Between the copper and the steel of a small 300 V motor there must be a lining in every slot; 240,000 are needed a year.

- The core is 30 mm long. A slot lies between parallel-sided teeth 6 mm wide at a 30 degree pitch. It runs from 24 to 32.5 mm from the axis, with 0.6 mm corners and a mouth 2.2 mm wide towards the rotor.
- The lining is pushed in from one end before winding.
- At both ends the wire is lifted 3 mm clear of the steel by pads on the teeth.
- After winding, a strip 5.6 mm wide and 0.35 mm thick slides in behind the mouth, between lining and coils.
- Surface distance from wire to steel: at least 2.5 mm everywhere.
- The winding reaches about 120 C and is varnished.

A strip of 0.25 mm PET film, die cut and folded hot, lines the slot in one piece and leaves room for copper. The film serves to about 130 C, so the margin over the winding is small and needs a heat test.

- It is 36 mm long and stands 3 mm proud of each end. That gives the surface distance there, and it still fits under the lifted wire.
- Its section follows the slot, corners included, so it stays put while the needle works.
- The two lips leave a 1.6 mm gap in the 2.2 mm mouth, so each reaches 0.3 mm past the steel and guards the wire from the edge.
- With the closing strip in, the path at the mouth is 0.35 + 2.0 + 0.25 + 0.3 = 2.9 mm.

The model, in CadQuery:

```python
"""Slot liner. A film channel that lines one slot. It stands proud of both ends of the stack, and its lips reach past the steel."""

import math
import cadquery as cq

teeth = 12
sheet_t = 0.5
sheets = 60
tooth_w = 6
slot_in = 24
slot_out = 32.5
slot_r = 0.6
liner_t = 0.25
liner_proud = 3
liner_gap = 1.6
stack_l = sheets * sheet_t
liner_l = stack_l + 2 * liner_proud
tooth_pitch = 360 / teeth


def slot_half_width(y):
    half = math.radians(tooth_pitch / 2)
    return (y * math.sin(half) - tooth_w / 2) / math.cos(half)


def slot_body(length):
    """One slot, about +Y, between parallel-sided teeth."""
    near, far = slot_half_width(slot_in), slot_half_width(slot_out)
    return (
        cq.Workplane("XY")
        .workplane(offset=-length / 2)
        .polyline([(near, slot_in), (far, slot_out), (-far, slot_out), (-near, slot_in)])
        .close()
        .extrude(length)
        .edges("|Z")
        .fillet(slot_r)
    )


gap = cq.Workplane("XY").box(liner_gap, 2, liner_l).translate((0, slot_in, 0))

result = slot_body(liner_l).faces("|Z").shell(-liner_t).cut(gap)
```
